Please design the housing that carries a driven wheel's shaft on a slow barn vehicle. It keeps the wheel's weight off the gearbox.

Take z = 0 as the outer face of a 15 mm steel mounting plate, with z pointing toward the wheel. The plate has a 75 mm centring bore, and four M10 screws on a 104 mm circle pass through it into the gearbox behind. The gearbox's own centring rim fills the first 4 mm of the bore from the far side.

Two ball bearings, 62 mm outside and 16 mm wide, stand at z = −1 to 15 and z = 58 to 74. Their inner rings are tight on the shaft, against a collar between them. Between the outer rings stands a length of pipe, 60.3 mm across and 42.8 mm long. A shaft seal, 52 mm outside and 7 mm wide, stands at z = 80 to 87. The wheel's hub begins at z = 105.

The wheel puts 2.5 kN on the shaft at z = 135. Slurry splashes the outside. We build 3,000 a year.

A 130 mm flange on an 80 mm body would turn more than three quarters of a solid bar into chips. At 3,000 a year a pattern is worthwhile, so the housing is sand-cast in ductile iron round a core, then turned and drilled.

An 8 mm spigot, 74.8 mm across, centres it in the plate and stays clear of the gearbox's rim. The flange is 12 mm thick with four 11 mm holes.

The inner rings are tight, so the outer rings slide: one straight bore of 62.02 mm takes both bearings from the plate side. They stop at a shoulder at z = 74, and a groove for a bore circlip at z = −1 keeps them in. With both seats in one bore, they line up by themselves. Beyond the shoulder a 52 mm seat holds the seal.

The wall round the bearings is 9 mm. At the flange the wheel's load makes 2.5 kN × 123 mm = 308 N m, or about 10 MPa, so casting and stiffness set the wall rather than strength.

The part in CadQuery (millimetres):

```python
"""Bearing housing."""

import cadquery as cq

HUB_BEARING, HUB_SEAT, BEARING_Z = (30, 62, 16), 62.02, (-1, 58)  # 6206 C3: tight on the shaft, which turns, and a sliding fit in an H7 seat
SPIGOT_D, SPIGOT_L, FLANGE_D, FLANGE_T, HOUSING_D, HOUSING_L, HUB_PCD = 75, 8, 130, 12, 80, 88, 104
SEAL = (35, 52, 7)
CLIP_GROOVE = (65, 2.15)

BEARING_END = BEARING_Z[1] + HUB_BEARING[2]

spigot, bore, seal, body = SPIGOT_D / 2 - 0.1, HUB_SEAT / 2, SEAL[1] / 2, HOUSING_D / 2

housing = (
    cq.Workplane("XZ")
    .polyline([
        (bore + 1, -SPIGOT_L), (spigot - 1, -SPIGOT_L), (spigot, 1 - SPIGOT_L), (spigot, 0),
        (FLANGE_D / 2 - 1, 0), (FLANGE_D / 2, 1), (FLANGE_D / 2, FLANGE_T - 1), (FLANGE_D / 2 - 1, FLANGE_T),
        (body, FLANGE_T), (body, HOUSING_L - 3), (body - 3, HOUSING_L),
        (seal + 0.7, HOUSING_L), (seal, HOUSING_L - 0.7), (seal, BEARING_END),
        (bore, BEARING_END), (bore, 1 - SPIGOT_L),
    ])
    .close()
    .revolve(360, (0, 0, 0), (0, 1, 0))
    .edges("%CIRCLE")
    .filter(lambda e: abs(e.radius() - body) < 0.01 and abs(e.Center().z - FLANGE_T) < 0.01)
    .fillet(2)
)

clip_groove = (
    cq.Workplane("XY", origin=(0, 0, BEARING_Z[0]))
    .circle(CLIP_GROOVE[0] / 2)
    .extrude(-CLIP_GROOVE[1])
)

result = (
    housing.cut(clip_groove)
    .copyWorkplane(cq.Workplane("XY", origin=(0, 0, FLANGE_T)))
    .polarArray(HUB_PCD / 2, 45, 360, 4)
    .hole(11)
)
```
